This column guides the collar that folds a microphone array, and holds the top microphone. Datum: its lower end, the axis, and the direction of the guide pin as 0°.

- Outside: a collar with a 25.7 mm bore, 22 mm long, slides dry; its centre runs from 16 to 122 mm.
- Inside: a 12.8 mm slider runs between 8 and 139 mm.
- A 3 mm pin joins them from one side only. Its centre must stop at 21.5 and 127.5 mm, against up to 35 N.
- Lower end: a 13.05 mm centring ring presses 6 mm in. Four M2.5 screws at 9.8 mm radius, at 75° and every 90° from there, reach 7.5 mm in.
- Top: a 12.7 mm rod ends at 242.5 mm, with a flat at 255 mm facing −15°. It carries under 0.1 kg, and the plate on it lies at 318 mm.

A held arm can bend the lower end by 3 N m. One a year.

The collar needs a dry sliding surface, so this is HDPE bar turned to 25.4 mm, 0.3 mm under the collar's bore. It is 267.5 mm long, which gives the top rod a seat 25 mm deep.

A 13 mm bore runs 144 mm up, 5 mm past the slider's highest point. It gives the slider 0.2 mm of clearance and the ring a light press. Above it the bore narrows to 11 mm.

The pin's slot is milled 3.2 mm wide through one wall only, so the other side stays whole. The slotted section has a modulus of about 1,290 mm³, so 3 N m gives 2.3 MPa. Its rounded ends are the stops: their centres are at 21.6 and 127.4 mm, which stops the pin exactly at 21.5 and 127.5 mm.

The M2.5 threads are 9 mm deep, with 2 mm of wall left toward the bore. At the top, a 12.9 mm seat takes the rod, and an M3 thread through the wall at 255 mm brings a set screw onto its flat.

The part in build123d (millimetres):

```python
"""Upper mast."""

import math
from build123d import *

LEAD_IN = 0.5  # chamfer on bores, seats and rod ends
PITCH = {2.5: 0.45, 3: 0.5, 4: 0.7}
HUB_T = 19
SEAT_DEPTH = 10
STEEL_T = 2.5
MAST_D, LOWER_MAST_L, UPPER_MAST_L = 25.4, 89, 267.5
MAST_BORE, MAST_BORE_DEPTH, MAST_PILOT, MAST_TOP_BORE, TOP_SEAT_DEPTH = 13, 144, 12.7, 11, 25
MAST_SCREW_R = 9.8
MAST_TAP_DEPTH = 9
FLANGE_SCREW_ANGLES = (45, 135, 225, 315)
SEAM_D, SEAM_DEPTH = 19, 0.3
LOWER_MAST_Z = HUB_T / 2 - SEAT_DEPTH
LOWER_FLANGE_Z = LOWER_MAST_Z + LOWER_MAST_L
CAN_H = 12.7
CAN_FLANGE_T = 0.8
MOTOR_Z = LOWER_FLANGE_Z + STEEL_T
UPPER_FLANGE_Z = MOTOR_Z + CAN_FLANGE_T + CAN_H
UPPER_MAST_Z = UPPER_FLANGE_Z + STEEL_T
GUIDE_ANGLE = 150
GUIDE_Z = 128.5
GUIDE_D = 3
SLOT_W = 3.2
STROKE = 106
ROD_HOLE = 12.9
TOP_SET_ANGLE = 135  # the way the top rod's flat faces, on the same scale as GUIDE_ANGLE: 15 degrees short of the guide pin
UP = (Align.CENTER, Align.CENTER, Align.MIN)


def polar(r, angle, z=0):
    return (r * math.cos(math.radians(angle)), r * math.sin(math.radians(angle)), z)


def bore(at, way, d, depth, lead_in=0.0):
    """A flat-bottomed hole from a point on a face, with a 45 degree lead-in."""
    with Locations(Plane(at, z_dir=way)):
        Cylinder(d / 2, depth, align=UP, mode=Mode.SUBTRACT)
        if lead_in:
            Cone(d / 2 + lead_in, d / 2, lead_in, align=UP, mode=Mode.SUBTRACT)


def tapped_blind(at, way, d, depth):
    """A blind thread, with its tap drill four pitches deeper."""
    bore(at, way, d - PITCH[d], depth + 4 * PITCH[d])
    bore(at, way, d, depth)


def rod(d, length):
    with BuildPart() as bar:
        Cylinder(d / 2, length, align=UP)
        chamfer(bar.edges().filter_by(GeomType.CIRCLE), LEAD_IN)
    return bar.part


def slot_ends():
    """Heights on the upper mast of the slot's two end centres; the guide pin stops on these ends."""
    play = (SLOT_W - GUIDE_D) / 2
    return GUIDE_Z - UPPER_MAST_Z + play, GUIDE_Z - UPPER_MAST_Z + STROKE - play


def mast_set_screw():
    """Mouth and direction of its thread in the upper mast."""
    angle = TOP_SET_ANGLE - GUIDE_ANGLE
    return polar(MAST_D / 2, angle, UPPER_MAST_L - TOP_SEAT_DEPTH / 2), polar(-1, angle)


low, high = slot_ends()
with BuildPart() as mast:
    add(rod(MAST_D, UPPER_MAST_L))
    bore((0, 0, 0), (0, 0, 1), MAST_TOP_BORE, UPPER_MAST_L)
    bore((0, 0, 0), (0, 0, 1), MAST_PILOT, MAST_BORE_DEPTH + 1)
    with Locations((0, 0, MAST_BORE_DEPTH + 1)):
        Cone(MAST_PILOT / 2, 0, 0.3 * MAST_PILOT, align=UP, mode=Mode.SUBTRACT)
    bore((0, 0, 0), (0, 0, 1), MAST_BORE, MAST_BORE_DEPTH, LEAD_IN)
    bore((0, 0, UPPER_MAST_L), (0, 0, -1), ROD_HOLE, TOP_SEAT_DEPTH, SEAM_DEPTH + LEAD_IN)
    bore((0, 0, UPPER_MAST_L), (0, 0, -1), SEAM_D, SEAM_DEPTH)
    with BuildSketch(Plane.YZ):  # the guide pin's track
        with Locations((0, (low + high) / 2)):
            SlotCenterToCenter(high - low, SLOT_W, rotation=90)
    extrude(amount=MAST_D, mode=Mode.SUBTRACT)
    bore(*mast_set_screw(), 3, MAST_D / 2)
    for a in FLANGE_SCREW_ANGLES:
        tapped_blind(polar(MAST_SCREW_R, a - GUIDE_ANGLE), (0, 0, 1), 2.5, MAST_TAP_DEPTH)

result = mast.part
```
